Between the lid and the moving front of our scrubbing robot there is a gap right across the top, and water spilt there would reach the electrics. One part should seat the lid and cover the gap.

Heights are from the floor, x is aft of the drive axle, in mm. A fixed metal ledge, 660 long across the robot, lies at z 736, from x -237 to -189. The lid's front wall comes down to z 756 at x -198 and, as its rim slants, to z 755.5 at x -194; it leans aft by 14° going up. The front's grey top ends in an edge at about x -244, z 786 near the sides, and 10 further aft and 13 lower across the middle 350, and slopes to x -232 at z 772. That edge moves 25 aft in a bump and 315 forward for service.

Rubber strips stand at both ends, 684 apart. The lid rests with some 15 N. Yearly need: 120.

The section is the same all the way across, so I extrude it in EPDM and cut it to 682 mm. That leaves 1 mm at each end. A year's need is only some 82 m of profile.

The foot is a hollow bulb, 14 mm wide and 19.5 high with 3 mm walls, bonded to the ledge; its last 11 mm at each end hang past it. The lid's wall lands on its flat top, with its rear edge only, as the rim slants by 7°. Under 15 N spread over 682 mm even a hollow bulb hardly gives, so how well it seals there has to be tested.

From the bulb's front a web rises just ahead of the lid. It leans less than the lid, 2 mm clear at the bottom.

At z 789 the web turns into a lip that reaches forward to x -246, just past the front's edge. In a bump that edge slides on underneath and ends 3 mm short of the web. The lip is 2 mm thick at its tip and 3 at its root, so it can lift. In the middle, where the edge is lower, it's a roof 13 mm above it and no tight seal.

The model, in FreeCAD:

```python
"""Top seal. A hollow rubber profile: the lid rests on its bulb, and the front's grey top slides under its lip."""

import FreeCAD as App
import Part
from FreeCAD import Vector
from math import radians, tan

GLUE = 0.1
WALL = 4  # formed ABS covers
SEAM_X = -232
STRIP_T = 2
UPPER_Y = 348
LID_FRONT, LID_REAR, LID_RIM_Z, LID_SLOPE = -198, 323, 692, 7  # its rim is a slanted plane, and its draft equals the slant
BULKHEAD_TOP = 736


def side_view(points, y=0):
    """A polygonal face with x and z as in the robot."""
    corners = [Vector(x, y, z) for x, z in points]
    return Part.Face(Part.makePolygon(corners + corners[:1]))


STRIP_Y = UPPER_Y - WALL - GLUE
LID_SEAT_Z = LID_RIM_Z + (LID_REAR - LID_FRONT) * tan(radians(LID_SLOPE)) - 0.5
SEAL_FRONT, SEAL_BACK, SEAL_TOP = LID_FRONT - 6, LID_FRONT + 8, 789
SEAL_SECTION = [(SEAL_FRONT, BULKHEAD_TOP), (SEAL_BACK, BULKHEAD_TOP), (SEAL_BACK, LID_SEAT_Z), (LID_FRONT - 2, LID_SEAT_Z), (LID_FRONT + 3, SEAL_TOP),
                (SEAM_X - 14, SEAL_TOP), (SEAM_X - 14, SEAL_TOP - 2), (SEAL_FRONT, SEAL_TOP - 3)]
SEAL_HOLLOW = [(SEAL_FRONT + 3, BULKHEAD_TOP + 3), (SEAL_BACK - 3, BULKHEAD_TOP + 3), (SEAL_BACK - 3, LID_SEAT_Z - 3), (SEAL_FRONT + 3, LID_SEAT_Z - 3)]

half_length = STRIP_Y - STRIP_T - 1
length = Vector(0, 2 * half_length, 0)
seal = side_view(SEAL_SECTION, -half_length).extrude(length)
hollow = side_view(SEAL_HOLLOW, -half_length).extrude(length)

result = seal.cut(hollow)
Part.show(result)
```
